A servo rotor of about 12 kg turns at 4,500 rpm and has to be balanced by removing metal, but its magnets and their band must not be drilled. Provide the place for it at each end of the core.

The shaft's seat there is knurled, 50.04 mm across. The core is 107 mm in diameter, with ribs 1 mm high between the magnets. Its magnets stand on it, from 53.5 to 57.5 mm radius, and must not creep out lengthwise. The band over them ends at 58.2 mm radius, and the stator's bore is at 59 mm. The neighbouring sheets are fitted at 200 °C. Two per motor make 6,000 a year.

A plain steel ring gives metal to drill and a stop for the magnets in one piece. It is turned from a slice of C45 tube, so little is cut away for the bore.

At 6 mm thick it has depth for the balancing drill. A hole 8 mm wide and 4 mm deep at full width, from a drill with a 140° point, ends 5.5 mm down and takes out 1.77 g; at 45 mm radius that corrects 80 g mm. A 118° point would reach 6.4 mm and break through.

The outside is 109 mm. It therefore covers only the inner 1 mm of the magnets' 4 mm: enough to stop them, with little steel across their ends to short their flux. It also stays well inside the band.

The 50 mm bore goes on hot over the knurl, like the core, and needs no key. Lead-ins of 0.5 mm break the edges of one face. The plain face goes against the core: turned round, the disc would cover only 0.5 mm of the magnets.

The model, in build123d:

```python
"""Balance disc."""

from build123d import *

LEAD_IN = 0.5
CORE_D = 107
CORE_BORE = 50
POLE_RIB_H = 1
DISC_D, DISC_T = CORE_D + 2 * POLE_RIB_H, 6  # they take the balancing drill, and are the magnets' end stops


def revolved(points, rounds=None):
    """A ring from its half section in (radius, z); rounds gives the fillets, by corner."""
    with BuildPart() as ring:
        with BuildSketch(Plane.XZ) as half:
            Polygon(*points, align=None)
            for corner, radius in (rounds or {}).items():
                fillet(half.vertices().sort_by_distance((*points[corner], 0))[0], radius)
        revolve(axis=Axis.Z)
    return ring.part


r, bore = DISC_D / 2, CORE_BORE / 2

result = revolved([(bore, 0), (r, 0), (r, DISC_T - LEAD_IN), (r - LEAD_IN, DISC_T), (bore + LEAD_IN, DISC_T), (bore, DISC_T - LEAD_IN)])
```
